- Steadies the top of an upright lifting cylinder against a steel wall.
- Datum: the wall's front face (x 0), the cylinder's centre line (y 0), floor (z), mm.
- Wall side: M8 threads at y ±43, z 1,205. A 3 mm shim lies on the wall, chosen at assembly to set the cylinder parallel to the mast.
- Cylinder side: an ear, 116 wide and 25.4 high, centred on z 1,205, with its back at x 44.3 and slots for the same two screws.
- Load: 2% of the cylinder's 30.5 kN thrust taken as side force, 610 N either way.
- Lifting chains run at y ±199. A cross tie of the moving mast rises behind the cylinder to z 961.
- Indoors; 400 a year.

The job is to fill 41.3 mm between shim and ear without giving way, so I use a solid block instead of a bent bracket. Flat bar of 41.275 x 25.4 mm has both sizes already; it is sawn to 116 mm, and nothing needs milling.

Two 9 mm holes at ±43 mm let long M8 screws clamp ear, block and shim to the wall in one stack. The block is then only squeezed or relieved by the 610 N, and mild steel is ample. A pull puts about 305 N on each screw.

The plain round holes do no adjusting. The shim sets the cylinder fore and aft, and the ear's slots set it sideways. At 58 mm half-width the block is far from the chains.

CAD program (OpenSCAD, mm):

```openscad
// Cylinder stay. The wall's front face lies at x 165 here, not at x 0; y and z are the brief's.

$fn = 96;

eps = 1;
T3 = 3.04;
CLEARANCE = 9;  // M8
STAY_DEEP = 41.275;
STAY_HIGH = 25.4;
STAY_HALF = 58;
STAY_Z = 1205;
BULKHEAD_X = 165;
STAY_X = BULKHEAD_X + T3;
SCREW_Y = 43;

// Clearance holes under the heads.
module clear() {
    for (y = [-SCREW_Y, SCREW_Y])
        translate([-eps, y, 0])
            rotate([0, 90, 0])
                cylinder(d = CLEARANCE, h = STAY_DEEP + 2 * eps);
}

translate([STAY_X, 0, STAY_Z])
    difference() {
        translate([0, -STAY_HALF, -STAY_HIGH / 2])
            cube([STAY_DEEP, 2 * STAY_HALF, STAY_HIGH]);
        clear();
    }
```
